A robot's wrist nods ±90° by walking a motor's pinion round a wheel that is fixed to the side of the arm's end. Measured outward from that side face, a 3 mm cover with a 63 mm hole lies from 1.2 to 4.3 mm, the pinion (19 teeth, module 1.5, at 71.25 mm centres) from 6.8 to 26.8 mm, and the floor of the wrist's round pocket, 120 mm across, at 25.3 mm. The wheel sits on a 25 mm shaft, on four M6 threads and two 8 mm dowels on a 46 mm circle, and must pass 203 Nm; 30 are needed a year. The dowels lie opposite each other, the threads 45° to either side of them, and the pinion, with the wrist straight, 240° round from a dowel, anticlockwise as seen from outside.

The centres call for 2×71.25/1.5 − 19 = 76 teeth, 117 mm over the tips, which fits the pocket. The tooth force is 203/0.057 = 3.6 kN on the 17 mm that wheel and pinion share, about 320 MPa at the root. That means hardened 42CrMo4, turned and hobbed.

A 62 mm hub, 5.75 mm thick, reaches through the cover's hole and holds the teeth 1.5 mm clear of the cover. The 18 mm toothed part ends 1.5 mm short of the pocket's floor, so the M6 heads are sunk 7 mm.

The dowels take the torque: 203/0.046 = 4.4 kN each, or 88 MPa in shear. The wrist uses only half the teeth. Holes and teeth repeat after half a turn, so a worn wheel can be turned round and used again.

The model, in CadQuery:

```python
"""Pitch gear."""

from math import acos, cos, degrees, pi, radians, sin, tan
import cadquery as cq

CLEAR = {3: 3.4, 4: 4.5, 5: 5.5, 6: 6.6, 8: 9.0, 10: 11.0}
DOWEL_HOLE = 7.98
MODULE = 1.5
BACKLASH = 0.1
PITCH_TEETH = 76
ARM_PIN = 25
PINION_BEARING = 240
PITCH_GEAR_CIRCLE = 46
PITCH_GEAR_HUB = 5.75
PITCH_GEAR_W = 18


def polar(radius, angle, centre=(0, 0)):
    return centre[0] + radius * cos(radians(angle)), centre[1] + radius * sin(radians(angle))


def bolt_circle(d, count, start=0, centre=(0, 0)):
    return [polar(d / 2, start + k * 360 / count, centre) for k in range(count)]


def involute_teeth(count, z, backlash=BACKLASH):
    """A 20 degree spur gear with a tooth on +x."""
    pitch_r, pressure = MODULE * count / 2, radians(20)
    base, root, tip = pitch_r * cos(pressure), pitch_r - 1.25 * MODULE, pitch_r + MODULE
    flank = (root + tip) / 2

    def half_angle(r):
        roll = acos(base / r)
        return degrees((pi * MODULE / 2 - backlash) / (2 * pitch_r) + tan(pressure) - pressure - tan(roll) + roll)

    sketch = cq.Workplane("XY", origin=(0, 0, z)).moveTo(*polar(root, -half_angle(root)))
    for k in range(count):
        middle = k * 360 / count
        if k > 0:
            sketch = sketch.lineTo(*polar(root, middle - half_angle(root)))
        sketch = (
            sketch
            .threePointArc(polar(flank, middle - half_angle(flank)), polar(tip, middle - half_angle(tip)))
            .threePointArc(polar(tip, middle), polar(tip, middle + half_angle(tip)))
            .threePointArc(polar(flank, middle + half_angle(flank)), polar(root, middle + half_angle(root)))
        )
    return sketch.close()


PITCH_GEAR_SCREWS, PITCH_GEAR_DOWELS = bolt_circle(PITCH_GEAR_CIRCLE, 4, 45), bolt_circle(PITCH_GEAR_CIRCLE, 2)
PITCH_GEAR_TURN = PINION_BEARING % (360 / PITCH_TEETH)

width = PITCH_GEAR_HUB + PITCH_GEAR_W
face = cq.Workplane("XY").transformed(rotate=(0, 0, -PITCH_GEAR_TURN), offset=(0, 0, width))

part = (
    cq.Workplane("XY")
    .circle(62 / 2)
    .extrude(PITCH_GEAR_HUB)
    .union(involute_teeth(PITCH_TEETH, PITCH_GEAR_HUB).extrude(PITCH_GEAR_W))
)
part = part.faces(">Z").workplane().hole(ARM_PIN)
part = part.faces("<Z").edges(cq.selectors.RadiusNthSelector(0)).chamfer(0.5)
part = part.copyWorkplane(face).pushPoints(PITCH_GEAR_SCREWS).cboreHole(CLEAR[6], 11, 7)
part = part.copyWorkplane(face).pushPoints(PITCH_GEAR_DOWELS).hole(DOWEL_HOLE)

result = part
```
